One side wall of an open-fronted box for seven wafer frames. Datum: inner face, front lower corner; y back, z up, d outward. Millimetres.

- Box: 386 deep, 182 high.
- Frames: 1.5 thick, undersides at z 32 to 152, pitch 20. Edges reach d 5.5, need 1.5 play and may arrive 4 high or 1.5 low.
- Upper bridge: M4 at y 164 and 222, z 174.
- Lower members: ends at d 3, y 95–157 and 253–333, below z 19; tongues 1.9 thick at z 13. M4 at y 106, 146, 262, 324, z 8.5.
- Sheets 1.5 thick on z 19 and 166. Sheets and tongues reach d 4.5.
- Stop: M3 at y 293, z 34 and 154.
- Lock bar at y 52: 12 wide, d 0.15–8.85, drops 5.75. Prongs run 68.5 back above each frame; its foot runs 48 back. Strips retain it at z 27 and 163, each with M3 at y 38.5 and 65.5; two springs press its ears, 21.4 wide at z 168–172, down from z 178.
- Stacking: 5 mm pin and socket at y 193.
- Load: 125 N lift.
- 200 a year.

Seven ledges must keep their pitch, and a lock bar has to slide inside the same wall. I mill the plate from 12 mm 6061-T6, on both faces, to 11 thick. All slots come from one set-up.

Each slot is 7 deep, which gives the frame's edge its 1.5 of play and leaves a 4 mm wall. It is 4 high and flares to 10 at the front, so a frame 4 mm high or 1.5 low still enters. The flare is a half cone, which thins the wall behind it to 1 mm at the front edge.

The lock bar's channel is 9 deep and 12.3 wide, leaving 2 mm of wall behind it. Pockets above each ledge take the raised prongs, and shallow ones below let them drop. Ramps at both ends lead frames across. Pocket corners have a 1.75 radius for the cutter.

The lower members sit in housings 2 mm deep, which square the box. Their tongues enter grooves 2 wide, which take the weight if the screws slip. M4 heads sink into 4.4 deep counterbores, so nothing stands outside the wall.

The part in CadQuery (millimetres):

```python
"""Left side plate.

The origin is at mid-depth on the outer face: x is the brief's y - 193, y is its z, and z is 11 - d.
The comb is the brief's lock bar, and the shoe is its foot.
"""

import cadquery as cq
import math

WIDTH, DEPTH, HEIGHT = 391, 386, 182
SLOT_SPAN, RIB_SPAN, RAIL_SPAN = 383, 369, 371
SLOTS, PITCH, FIRST_LEDGE = 7, 20, 32
SLOT_H, SLOT_CHAMFER = 4, 0.5
FLARE_R, FLARE_L, NOSE = 5, 20, 4  # lead-in cone at each mouth; chamfer on the ribs' ends
FRONT = -DEPTH / 2
SIDE_T, WALL_T, RAIL_T = [(WIDTH - span) / 2 for span in (RIB_SPAN, SLOT_SPAN, RAIL_SPAN)]
LEDGE_Z = [FIRST_LEDGE + i * PITCH for i in range(SLOTS)]
SLOT_Z = [z + SLOT_H / 2 for z in LEDGE_Z]
FRAME_R, HOME_Y, FRAME_PLAY = 200, 2, 0.25  # a frame on the rear stops: its rim, its centre, its gap to the comb
SHEET_T, FLOOR_Z, COVER_Z = 1.5, 19, 166
GROOVE_W, GROOVE_SPAN, BASE_GROOVE_Z = 2, 379, 13
GROOVE_Z = [BASE_GROOVE_Z, FLOOR_Z + SHEET_T / 2, COVER_Z + SHEET_T / 2]
GROOVE_WALL = (WIDTH - GROOVE_SPAN) / 2
BRIDGE_SCREWS = [(y, 174) for y in (-29, 29)]
BASE_SCREW_Z = 8.5
FRONT_SCREWS = [(y, BASE_SCREW_Z) for y in (-87, -47)]
REAR_SCREWS = [(y, BASE_SCREW_Z) for y in (69, 131)]
FRAME_SCREWS = BRIDGE_SCREWS + FRONT_SCREWS + REAR_SCREWS
M4_CLEAR, CBORE_D, CBORE_DEPTH = 4.5, 8, 4.4
M3_CLEAR, CSINK_D = 3.4, 6.8
M3 = {"tap": 3, "tap_depth": 6, "d": 2.5, "depth": 8}
STOP_Y = 100
STOP_SCREWS = [(STOP_Y, SLOT_Z[0]), (STOP_Y, SLOT_Z[-1])]
PRESS = 0.02  # interference of the dowels
STACK_D, STACK_SUNK = 5, 8
SOCKET_D, SOCKET_DEPTH = 6, 5
FRONT_BASE_Y = (-98, -36)
REAR_BASE_Y = (60, 140)
HOUSING = 2
BASE_FIT = 0.1
COMB_Y, COMB_W, CORNER_R = -141, 12, 1.75
WINDOW_Y = 11
WINDOW_Z = (172, 178)
CHANNEL_WALL = 2
COMB_PLAY = 0.15
EAR_H = 4
OVERTRAVEL = 0.3
CHANNEL_W, RUN_OUT = COMB_W + 2 * COMB_PLAY, 3
COMB_T = SIDE_T - CHANNEL_WALL - 2 * COMB_PLAY
COMB_X = -WIDTH / 2 + CHANNEL_WALL + COMB_PLAY
EAR_Z = WINDOW_Z[0] - EAR_H
KEEPER_Z, KEEPER_PITCH = (27, 163), 27
GAP_Z, PRONG_H, HEAD_H, PRONG_ROOM = (-0.5, 5), 3, 5, 0.5  # the open gap, over its ledge
STEP_H = 1
STEP_L = 7
TIP_L = 3
RAMP_L = 5
PRONG_REACH = HOME_Y - math.sqrt((FRAME_R + FRAME_PLAY) ** 2 - (COMB_X + COMB_T) ** 2) - COMB_Y
PRONG_STEP, PRONG_END = PRONG_REACH - STEP_L, PRONG_REACH + TIP_L
DROP = GAP_Z[1] + STEP_H - 0.25  # the tips stop just over the ledges
SHOE_L = 48
SHOE_H = 10
ON_BASE = (True, False, False)


def mirrored(half):
    """Corners (u, v) or (u, v, radius), followed by their mirror image about u = 0."""
    return half + [(-u, *rest) for u, *rest in reversed(half)]


def pocket(corners):
    """A polygonal cutter, SIDE_T high; a corner's third number is its radius."""
    body = cq.Workplane().polyline([corner[:2] for corner in corners]).close().extrude(SIDE_T)
    for u, v, radius in [corner for corner in corners if len(corner) == 3]:
        body = body.edges(cq.selectors.NearestToPointSelector((u, v, SIDE_T / 2))).fillet(radius)
    return body


def side_plate():
    """What both side plates share. It lies on its outer face: x to the back, y up."""
    plate = (
        cq.Workplane()
        .box(DEPTH, HEIGHT, SIDE_T, centered=ON_BASE)
        .edges("|Y and >Z and <X")
        .chamfer(NOSE)
    )
    # Frame slots, grooves for bases and sheets, and the bottom rail's rebate
    slot = (
        cq.Workplane("YZ")
        .polyline(mirrored([(SLOT_H / 2, WALL_T), (SLOT_H / 2, SIDE_T - SLOT_CHAMFER),
                            (SLOT_H / 2 + SLOT_CHAMFER, SIDE_T)]))
        .close()
        .extrude(DEPTH / 2, both=True)
    )
    for z in SLOT_Z:
        plate = plate.cut(slot.translate((0, z, 0)))
    grooves = (
        cq.Workplane("YZ")
        .pushPoints([(z, GROOVE_WALL + SIDE_T / 2) for z in GROOVE_Z])
        .rect(GROOVE_W, SIDE_T)
        .extrude(DEPTH / 2, both=True)
    )
    rebate = cq.Workplane(origin=(0, 0, RAIL_T)).box(DEPTH, FLOOR_Z, SIDE_T, centered=ON_BASE)
    plate = plate.cut(grooves).cut(rebate)
    # Housings for the bases
    for front, back in (FRONT_BASE_Y, REAR_BASE_Y):
        plate = plate.cut(
            cq.Workplane(origin=((front + back) / 2, 0, RAIL_T - HOUSING))
            .box(back - front + BASE_FIT, FLOOR_Z, HOUSING, centered=ON_BASE)
        )
    lead_in = flare()
    for z in SLOT_Z:
        plate = plate.cut(lead_in.translate((FRONT, z, WALL_T + SLOT_H / 2)))
    # Screw holes, sunk into the outer face; this plane's y points down the plate
    outer_face = cq.Workplane(cq.Plane(origin=(0, 0, 0), xDir=(1, 0, 0), normal=(0, 0, -1)))
    plate = (
        plate.copyWorkplane(outer_face)
        .pushPoints([(y, -z) for y, z in FRAME_SCREWS])
        .cboreHole(M4_CLEAR, CBORE_D, CBORE_DEPTH)
        .pushPoints([(y, -z) for y, z in STOP_SCREWS])
        .cskHole(M3_CLEAR, CSINK_D, 90)
    )
    # Dowel holes in the upper and lower edges
    dowel = (
        cq.Workplane("XZ", origin=(0, HEIGHT, SIDE_T / 2))
        .circle((STACK_D - PRESS) / 2)
        .extrude(STACK_SUNK)
    )
    socket = (
        cq.Workplane("ZX", origin=(0, 0, SIDE_T / 2))
        .circle(SOCKET_D / 2)
        .extrude(SOCKET_DEPTH)
    )
    return plate.cut(dowel).cut(socket)


def flare():
    """A slot's lead-in: half a cone, open toward the rib tips."""
    cone = (
        cq.Workplane()
        .polyline([(0, -FLARE_R), (FLARE_L, 0), (0, 0)])
        .close()
        .revolve(180, (0, 0, 0), (1, 0, 0))
    )
    opening = (
        cq.Workplane()
        .polyline([(0, -FLARE_R), (FLARE_L, 0), (0, FLARE_R)])
        .close()
        .extrude(SIDE_T)
    )
    return cone.union(opening)


def comb_channel():
    """The comb's guide, with pockets for its ears and springs; it runs out at both edges."""
    side, low, high = CHANNEL_W / 2, EAR_Z - DROP, WINDOW_Z[1]
    return pocket(mirrored([(side, -RUN_OUT), (side, low, CORNER_R), (WINDOW_Y, low, CORNER_R),
                            (WINDOW_Y, high, CORNER_R), (side, high), (side, HEIGHT + RUN_OUT)]))


def prong_pocket():
    """Room for a prong's drop, from the comb's middle and the ledge; a ramp at each end leads frames over it."""
    side, end = CHANNEL_W / 2, PRONG_END + PRONG_ROOM
    roof, head = [GAP_Z[1] + h + PRONG_ROOM for h in (PRONG_H, HEAD_H)]
    return pocket([(-side - RAMP_L, 0), (-side, -STEP_H), (PRONG_STEP, -STEP_H), (end + RAMP_L, 0), (end + RAMP_L + RUN_OUT, SLOT_H),
                   (end + RAMP_L, SLOT_H), (end, GAP_Z[1]), (end, head, CORNER_R), (PRONG_STEP, head), (PRONG_STEP - STEP_L, roof),
                   (side, roof, CORNER_R), (side, head), (-side, head), (-side, SLOT_H), (-side - 2 * RAMP_L, SLOT_H)])


def shoe_pocket():
    """Its roof is the comb's upper stop."""
    side, end, roof = CHANNEL_W / 2, SHOE_L + PRONG_ROOM, SHOE_H + OVERTRAVEL
    return pocket([(0, -RUN_OUT), (end, -RUN_OUT), (end, roof, CORNER_R), (side, roof, CORNER_R),
                   (side, roof + RUN_OUT), (0, roof + RUN_OUT)])


plate = (
    side_plate()
    .cut(comb_channel().translate((COMB_Y, 0, CHANNEL_WALL)))
    .cut(shoe_pocket().translate((COMB_Y, 0, WALL_T)))
)
prong_room = prong_pocket()
for z in LEDGE_Z:
    plate = plate.cut(prong_room.translate((COMB_Y, z, WALL_T)))

keeper_screws = [(COMB_Y + side * KEEPER_PITCH / 2, z) for z in KEEPER_Z for side in (-1, 1)]
result = (
    plate.copyWorkplane(cq.Workplane(origin=(0, 0, SIDE_T)))
    .pushPoints(keeper_screws)
    .hole(M3["tap"], M3["tap_depth"])
    .pushPoints(keeper_screws)
    .hole(M3["d"], M3["depth"])
)
```
